This is the moving half of an AC contactor's magnet. Distances are in mm, forward from the fixed core's outer pole faces.

The core is an E, 84 x 36, with a 22 middle leg, ground 0.2 low, and 12 outer legs. The coil's bobbin is 58 wide, with its front face at 11.7 and a bore of 24 x 38. The armature starts 9 away. As it lands the core may give 1, and the coil must not be struck.

At 220 V, 50 Hz the middle leg carries 0.94 mWb peak. Closed, the magnet holds against 145 N of springs.

A carrier bears on the armature's back, at 32 when open. Its two cheeks stand 36.4 apart and hold a key, 10 x 1.5, centred 4.5 behind that face. The room is 90.6 wide.

Quantity: 30,000 a year.

Alternating flux would heat a solid block by eddy currents, so the armature is a stack of stamped 0.5 mm electrical steel, riveted to 36 mm. Its legs match the core's, 22 and 12 mm wide.

The yoke carries half the flux: 0.47 mWb over 10 x 36 mm is 1.31 T. At 8 mm it would be 1.63 T, where this steel starts to saturate.

The legs stand 13 mm beyond the yoke. That leaves 1.3 mm to the bobbin when closed, and 0.3 mm when the core gives. When open, the middle leg is still 2.7 mm inside the bore, so it never has to find its way back in.

The bore leaves only 1 mm beside the stack, so the middle leg's rivet hole is countersunk for flush heads. The 10.2 x 1.7 mm key slot lies over the middle leg, where the flux divides and little of it crosses. All three poles are ground level, since the core already has the 0.2 mm gap.

The part in OpenSCAD (millimetres):

```openscad
// Armature, its back on z = 0 and its legs up: z runs toward the fixed core, not forward from it.

$fn = 96;

SLIP = 0.1;
SIDES = [1, -1];
CORE_L = 84;
STACK = 36;
MID_LEG = 22;
OUTER_LEG = 12;
ARMATURE_H = 23;
ARMATURE_YOKE = 10;  // clear of the bobbin's front face, also while the core gives
LEG_X = (CORE_L - OUTER_LEG) / 2;
RIVET_D = 3;
RIVET_HOLE = 3.1;
RIVET_HEAD = 5.2;
ARMATURE_RIVETS = [6, 16];
KEY_W = 10;
KEY_T = 1.5;
KEY_DEPTH = 4.5;
eps = 0.01;

// A whole outline from its right half.
function mirrored(half) =
    concat(half, [for (i = [len(half) - 1 : -1 : 0]) [-half[i][0], half[i][1]]]);

function grown(size, by) = [size[0] + 2 * by, size[1] + 2 * by];

// An E of laminations, its back on y = 0, with its rivet holes.
module e_outline(height, yoke, rivets) {
    inner = LEG_X - OUTER_LEG / 2;
    half = [
        [CORE_L / 2, 0],
        [CORE_L / 2, height],
        [inner, height],
        [inner, yoke],
        [MID_LEG / 2, yoke],
        [MID_LEG / 2, height]
    ];
    difference() {
        polygon(mirrored(half));
        translate([0, rivets[len(rivets) - 1]])
            circle(d = RIVET_HOLE);
        for (s = SIDES, z = rivets)
            translate([s * LEG_X, z])
                circle(d = RIVET_HOLE);
    }
}

// A 45 degree countersink, going up from z = 0, for a rivet that lies flush.
module rivet_sink() {
    depth = (RIVET_HEAD - RIVET_D) / 2;
    translate([0, 0, -eps])
        cylinder(d1 = RIVET_HEAD + 2 * eps, d2 = RIVET_D, h = depth + eps);
}

module armature() {
    difference() {
        rotate([90, 0, 0])
            linear_extrude(STACK, center = true)
                difference() {
                    e_outline(ARMATURE_H, ARMATURE_YOKE, ARMATURE_RIVETS);
                    translate([0, KEY_DEPTH])
                        square(grown([KEY_W, KEY_T], SLIP), center = true);
                }
        for (side = SIDES)
            translate([0, side * STACK / 2, ARMATURE_RIVETS[1]])
                rotate([side * 90, 0, 0])
                    rivet_sink();
    }
}

armature();
```
